Children wire this toy without solder. At each terminal two stranded leads, 1 mm over the insulation with strands of 0.16 mm, have their bare ends pushed into a metal eyelet. Your part must trap them there and keep them in contact.

From the eyelet's outer face: the bore is 3.0 mm across and 3.3 deep, and a plain hole of at least the same width runs on behind it. The flange is 5.6 across. The leads come in sideways, close over the flange. The next terminal is 15 mm away, centre to centre, and has the same part.

It goes in by finger force, at most about 30 N, and should take at least 10 N to pull out. Small fingers need a grip. A kit holds two, so 200,000 a year.

Holding and contact ask for different fits, so I give each its own surface on one stem.

Three round ribs hold the cap. They lie on a 3.06 mm circle in the 3.0 bore, reach 1.8 into it, and have pointed ends to start them. An interference that small should suit a child's push, and polypropylene gives without cracking; the force is still to be tested.

Between the ribs the stem is a taper, 2.1 mm at its tip and 2.75 just inside the mouth. There the gap to the bore is 0.125, less than a 0.16 strand, so the strands are wedged against the metal as the cap goes home. At the tip there is room for them to enter.

The head is meant to stand 1.2 off the flange, which leaves space for the 1 mm leads. Nothing on the stem stops it there; pushed 0.2 further, it rests on their insulation. It is 7.8 across, with eight scallops for grip, and hollow to avoid a thick lump. It is injection moulded.

CAD program (OpenSCAD, mm):

```openscad
// Terminal cap. Its stem points to -z. The head's underside lies at z = 0, the eyelet's outer face at z = -1.2.
// Three ribs hold it in the eyelet, and between them its taper wedges the strands of two bare wire ends.

$fn = 96;
eps = 0.01;

WALL = 1.5;
DRAFT = 1;
RIB_DRAFT = 0.7;
LEAD_IN = 0.3;
EYELET_BORE = 3;
CAP_D = 7.8;
CAP_H = 5;
CAP_GAP = 1.2;
CAP_STEM = 3.5;
CAP_WEDGE = [2.75, 2.1];  // the stem at the eyelet's mouth and at its tip, round which lie strands of 0.16
CAP_RIB_L = 1.8;
PRESS = 0.06;
CRUSH_RIB_R = 0.4;

mouth = -CAP_GAP;
tip = -CAP_GAP - CAP_STEM;
roof = CAP_H - WALL;  // the underside of the head's top wall

// Three round ribs on a circle, from z = 0 up, each with a pointed lead-in.
module crush_ribs(radius, length) {
    for (a = [0, 120, 240])
        rotate(a) translate([radius, 0, 0]) {
            translate([0, 0, -eps]) cylinder(h = length + eps, r = CRUSH_RIB_R);
            translate([0, 0, length]) cylinder(h = 2 * LEAD_IN, r1 = CRUSH_RIB_R, r2 = CRUSH_RIB_R / 3);
        }
}

// The drafted head with eight grip flutes, hollow from below.
module head() {
    difference() {
        cylinder(h = CAP_H, r1 = CAP_D / 2, r2 = CAP_D / 2 - CAP_H * tan(DRAFT));
        for (i = [0:7])
            rotate(22.5 + i * 45) translate([CAP_D / 2 + 1.6, 0, -eps])
                cylinder(h = CAP_H + 2 * eps, r1 = 2 - eps * tan(DRAFT), r2 = 2 + (CAP_H + eps) * tan(DRAFT));
        translate([0, 0, -eps])
            cylinder(h = roof + eps,
                     r1 = (CAP_D - 2.8) / 2 + (roof + eps) * tan(RIB_DRAFT),
                     r2 = (CAP_D - 2.8) / 2);
    }
}

// The tapered stem with a rounded tip.
module stem() {
    wide = CAP_WEDGE[0] / 2;
    narrow = CAP_WEDGE[1] / 2;
    round_r = 0.6;
    lean = atan((wide - narrow) / (mouth - 0.8 - tip));
    centre = [narrow - round_r * tan((90 - lean) / 2), tip + round_r];
    steps = 24;
    rotate_extrude()
        polygon(concat(
            [[0, tip]],
            [for (i = [0:steps])
                let (a = -90 + (90 - lean) * i / steps)
                centre + round_r * [cos(a), sin(a)]],
            [[wide, mouth - 0.8], [wide + 0.05, roof], [wide + 0.05, roof + eps], [0, roof + eps]]
        ));
}

union() {
    head();
    stem();
    translate([0, 0, roof]) rotate([180, 0, 0])
        crush_ribs((EYELET_BORE + PRESS) / 2 - CRUSH_RIB_R, roof + CAP_GAP + CAP_RIB_L);
}
```
